Datum: the middle joint's axis, X to the fingertip, Y to the back of the finger.

- Job: second segment of a prosthetic finger that takes 667 N on its pad.
- Rear joint, at 0: a tongue 10 mm wide and R7.15, on a 5 mm barrel. Caps of 12 mm seat 6.6 mm either side of the middle. Force: 7.9 kN.
- Front joint, at X 26: the next segment's cheeks stand 10.2 mm apart, R6.2, on another 5 mm barrel. Force: 2.3 kN. A spring coil, 7.2 mm across and up to 7.8 mm long, sits round this barrel.
- Drive link: 2.66 mm thick, on a 2.52 mm pin at (7.8, −8.3). Pull: 5.6 kN.
- A second link, 2.66 mm thick, runs from the rear tongue through this part and leaves on the palm side before the front joint.
- Sweat, soap. Every gram counts.
- Quantity: 1,500 a year.

The drive link's 5.6 kN sets the material. The body's stress is estimated at 850 MPa, so it is milled in stainless 420 and hardened to 50 HRC, which yields at about 1,350 MPa. The joint bores are ground after hardening.

The rear end is a fork with 1.5 mm cheeks. Two ears under it, each 3.55 mm wide, hold the link's pin: 5.6 kN / (2 × 3.55 × 2.5) = 315 MPa in bearing. They run into the body on a broad root, whose sharp edge may still yield locally; that is to be tested.

A 10 mm hole drilled from the fork to X 18 saves mass and makes way for the second link, which leaves through a slot in the palm side.

At the front, an 8 mm pocket for the spring splits the tongue into two 1 mm walls. They bear 2.3 kN / (2 × 1 × 5) = 230 MPa.

CAD program (FreeCAD, mm):

```python
"""Middle phalanx."""

import math
import FreeCAD as App
import Part
from FreeCAD import Vector

MIDDLE = 26
PLAY = 0.1  # between faces that slide
LINK_GAP = 1.45
KNUCKLE_PIN = 2.5
PIN_TIGHT, PIN_PLAY, PIN_LEAD = 0.02, 0.1, 0.2  # the pins' oversize, their play in a bearing, and the chamfer on pins and seats
KNUCKLE_BORE = KNUCKLE_PIN + PIN_TIGHT + PIN_PLAY  # each pin is tight in its link and turns in the part that carries it
MIDDLE_EAR, MIDDLE_EAR_R, MIDDLE_EAR_HALF, MIDDLE_EAR_ROOT = (7.8, -8.3), 2.5, 5, (11, -3)
EAR_ROOT_R = 3
CAP_SEAT = 6.6
BARREL_D = 5
CHEEK, TONGUE_HALF, TONGUE_EDGE = 6.2, 5, 2.2
PROXIMAL_TONGUE, MIDDLE_TONGUE, FORK_PLAY = 7.15, 5.6, 0.2
FORK_R = PROXIMAL_TONGUE + FORK_PLAY
SHOULDER = 0.3
CHIN = 3
MIDDLE_END = MIDDLE - 0.4  # leaves room for the round corner at the tongue's root
COIL_ROOM = 3.7
TIP_POCKET = 19.7
TIP_POCKET_HALF = 4
HOLLOW_Y = 0.8
MIDDLE_HOLLOW = (10, 18)
LINK_SLOT = (10.3, 1)
EAR_SLOT = (14, -4.9)
MIDDLE_SKIN = [(-1, -6, 8.4, 7.5, 2.8, 2.6), (4, -5.9, 8, 7.3, 2.7, 2.5), (9, -5.8, 7.1, 6.6, 2.6, 2.4), (14, -5.5, 6.7, 6.4, 2.5, 2.4),
               (20, -5.3, 6.9, 7, 2.6, 2.5), (27, -5.3, 6.9, 7.3, 2.7, 2.6)]
RIDGE = [(3.5, 6, 7.9, 1.2, 2, 2), (6, 5.5, 8.25, 1.7, 2, 2), (8.5, 5, 7.7, 1.6, 2, 2), (11, 5, 6.6, 1, 2, 2)]


def polar(r, angle, about=(0, 0)):
    return about[0] + r * math.cos(math.radians(angle)), about[1] + r * math.sin(math.radians(angle))


def heading(a, b):
    return math.degrees(math.atan2(b[1] - a[1], b[0] - a[0]))


DIP = (MIDDLE, 0)


def prism(points, half):
    """A polygon extruded to both sides of the middle."""
    corners = [Vector(x, y, -half) for x, y in points]
    return Part.Face(Part.makePolygon(corners + corners[:1])).extrude(Vector(0, 0, 2 * half))


def post(at, radius, half):
    """A cylinder along Z, centred on the middle."""
    return Part.makeCylinder(radius, 2 * half, Vector(*at, -half))


def arm(a, radius_a, b, radius_b, half):
    """Two circles and what lies between them."""
    way, lean = heading(a, b), math.degrees(math.acos((radius_a - radius_b) / math.dist(a, b)))
    spots = (polar(radius_a, way + lean, a), polar(radius_b, way + lean, b), polar(radius_b, way, b),
             polar(radius_b, way - lean, b), polar(radius_a, way - lean, a), polar(radius_a, way + 180, a))
    p, q, tip_b, r, s, tip_a = [Vector(x, y, -half) for x, y in spots]
    outline = [Part.LineSegment(p, q), Part.Arc(q, tip_b, r), Part.LineSegment(r, s), Part.Arc(s, tip_a, p)]
    return Part.Face(Part.Wire([e.toShape() for e in outline])).extrude(Vector(0, 0, 2 * half))


def lanes(row, radius, at=(0, 0)):
    """Round cutters in two bands, one on each side of the middle."""
    return [Part.makeCylinder(radius, row[1] - row[0], Vector(*at, z)) for z in (row[0], -row[1])]


def running(steps):
    """The running total of the steps, from 0."""
    run = [0]
    for step in steps:
        run.append(run[-1] + step)
    return run


def spaced(rows, steps, count):
    """Rows at even steps, on curves that pass through the given ones and never overshoot them."""
    rates = [[(v - u) / h for u, v in zip(a, b)] for a, b, h in zip(rows, rows[1:], steps)]
    slopes = [rates[0], *([2 * p * q / (p + q) if p * q > 0 else 0 for p, q in zip(a, b)] for a, b in zip(rates, rates[1:])), rates[-1]]
    run, out = running(steps), []
    for i in range(count):
        s = run[-1] * i / (count - 1)
        k = min(sum(r <= s for r in run), len(steps)) - 1
        t, h = (s - run[k]) / steps[k], steps[k]
        out.append([(1 + 2 * t) * (1 - t) ** 2 * a + t * (1 - t) ** 2 * h * p + t * t * (3 - 2 * t) * b + t * t * (t - 1) * h * q
                    for a, b, p, q in zip(rows[k], rows[k + 1], slopes[k], slopes[k + 1])])
    return out


def spline(points, start, end):
    """A cubic spline through points at parameters 0, 1, 2..., with the given end derivatives."""
    last = len(points) - 1
    factors, parts = [0], [start]
    for i in range(1, last):
        factors.append(1 / (4 - factors[-1]))
        parts.append(((points[i + 1] - points[i - 1]) * 3 - parts[-1]) * factors[i])
    slopes = parts + [end]
    for i in range(last - 1, 0, -1):
        slopes[i] = parts[i] - slopes[i + 1] * factors[i]
    poles = [points[0], points[0] + start * (1 / 3)]
    for i in range(1, last):
        bend = (points[i + 1] - points[i]) * 3 - slopes[i] * 2 - slopes[i + 1]
        poles.append(points[i] - bend * (1 / 3))
    poles += [points[-1] - end * (1 / 3), points[-1]]
    curve = Part.BSplineCurve()
    curve.buildFromPolesMultsKnots(poles, [4] + [1] * (last - 1) + [4], [float(i) for i in range(last + 1)], False, 3)
    return curve.toShape()


def section(x, low, high, half, palm, back):
    """A phalanx's outline across X, widest on its axis."""
    fine, middle = [], min(max(0, low + 1), high - 1)
    for k in range(401):
        t, (reach, power) = k * math.pi / 400, (high - middle, back) if k < 200 else (low - middle, palm)
        y = middle + reach * abs(math.cos(t)) ** (2 / power) * (k != 200)
        fine.append(Vector(x, y, half * math.sin(t) ** (2 / power) if 0 < k < 400 else 0))
    run = running([(b - a).Length for a, b in zip(fine, fine[1:])])
    points = [fine[0]]
    for k in range(1, 12):
        s = run[-1] * k / 12
        i = sum(r <= s for r in run) - 1
        points.append(fine[i] + (fine[i + 1] - fine[i]) * ((s - run[i]) / (run[i + 1] - run[i])))
    points.append(fine[-1])
    speed = min(run[-1] / 12, 1.5 * half)
    return Part.Wire([spline([Vector(p.x, p.y, side * p.z) for p in points], Vector(0, 0, side * speed), Vector(0, 0, -side * speed))
                      for side in (1, -1)])


def skin(rows, count=12):
    steps = [math.hypot(b[0] - a[0], b[3] - a[3]) for a, b in zip(rows, rows[1:])]
    return Part.makeLoft([section(*row) for row in spaced(rows, steps, count)], True, False, False, 8)


def barrel(at, radius, half, edge):
    """A joint's barrel with rounded edges."""
    part = post(at, radius, half)
    return part.makeFillet(edge, [e for e in part.Edges if abs(abs(e.CenterOfMass.z) - half) < 1e-6])


def fork_room():
    """The room for the proximal tongue, open toward the wrist and the palm."""
    radius, far, half = FORK_R, 16, TONGUE_HALF + PLAY
    room = Part.makeBox(radius + far, radius + far, 2 * half, Vector(-far, -far, -half))
    room = room.makeFillet(radius, [e for e in room.Edges if min(e.CenterOfMass.x, e.CenterOfMass.y) > radius - 0.1])
    return room.makeFillet(TONGUE_EDGE - PLAY, [e for e in room.Edges if abs(e.CenterOfMass.z) > TONGUE_HALF
                                                and min(e.CenterOfMass.x, e.CenterOfMass.y) > 0.1 - far])


def pin_seat(at, d, half):
    """A pin's hole across a pair of ears, with a lead-in on the side from which the pin comes."""
    lead = Part.makeCone(d / 2, d / 2 + PIN_LEAD, PIN_LEAD, Vector(*at, half - PIN_LEAD))
    return post(at, d / 2, half + 0.5).fuse(lead)


def hollow(d, end):
    """A hole drilled along a phalanx from its fork."""
    along = Vector(1, 0, 0)
    hole = Part.makeCylinder(d / 2, end, Vector(0, HOLLOW_Y, 0), along)
    return hole.fuse(Part.makeCone(d / 2, 0, 0.3 * d, Vector(end, HOLLOW_Y, 0), along))


def fork_mouth():
    """What is cleared between the cheeks, behind the joint's axis."""
    return prism([(-10, -12), (CHIN, -12), (CHIN, 0), (SHOULDER, 1), (SHOULDER, 12), (-10, 12)], TONGUE_HALF + PLAY)


def slot(low, high, roof):
    """A round-ended slot, open toward the palm."""
    r = LINK_GAP
    a, b = low + r, high - r
    outline = [Part.LineSegment(Vector(a, roof, -r), Vector(b, roof, -r)),
               Part.Arc(Vector(b, roof, -r), Vector(high, roof, 0), Vector(b, roof, r)),
               Part.LineSegment(Vector(b, roof, r), Vector(a, roof, r)),
               Part.Arc(Vector(a, roof, r), Vector(low, roof, 0), Vector(a, roof, -r))]
    return Part.Face(Part.Wire([e.toShape() for e in outline])).extrude(Vector(0, -12, 0))


def tip_pocket():
    """The tip spring's pocket."""
    pocket = Part.makeBox(20, 12, 2 * TIP_POCKET_HALF, Vector(TIP_POCKET, COIL_ROOM - 12, -TIP_POCKET_HALF))
    return pocket.makeFillet(1.2, [e for e in pocket.Edges if e.BoundBox.YLength > 11])


phalanx = skin(MIDDLE_SKIN)
# the outline from the side, bevelled under the end joint
phalanx = phalanx.common(prism([(SHOULDER, 12), (SHOULDER, -12), (17.5, -12), (17.5, -6.4), (MIDDLE_END, -1.35), (MIDDLE_END, 12)], 10))
phalanx = phalanx.fuse(skin(RIDGE, 6))
phalanx = phalanx.fuse(post((0, 0), CHEEK, CAP_SEAT))
for seat in lanes((CAP_SEAT, 10), CHEEK):  # the caps' seats
    phalanx = phalanx.cut(seat)
for room in lanes((TONGUE_HALF, 10), CHEEK + FORK_PLAY, DIP):  # room for the distal cheeks
    phalanx = phalanx.cut(room)
phalanx = phalanx.fuse(barrel(DIP, MIDDLE_TONGUE, TONGUE_HALF, TONGUE_EDGE))
phalanx = phalanx.cut(fork_room())
phalanx = phalanx.cut(fork_mouth())
phalanx = phalanx.fuse(arm(MIDDLE_EAR, MIDDLE_EAR_R, MIDDLE_EAR_ROOT, EAR_ROOT_R, MIDDLE_EAR_HALF))
phalanx = phalanx.cut(hollow(*MIDDLE_HOLLOW))
for (end, roof), way in ((LINK_SLOT, 1), (EAR_SLOT, -1)):
    phalanx = phalanx.cut(slot(min(end, end + way * 12), max(end, end + way * 12), roof))
phalanx = phalanx.cut(tip_pocket())
for at in ((0, 0), DIP):
    phalanx = phalanx.cut(post(at, BARREL_D / 2, 10))
phalanx = phalanx.cut(pin_seat(MIDDLE_EAR, KNUCKLE_BORE, MIDDLE_EAR_HALF))

result = phalanx.removeSplitter()
Part.show(result)
```
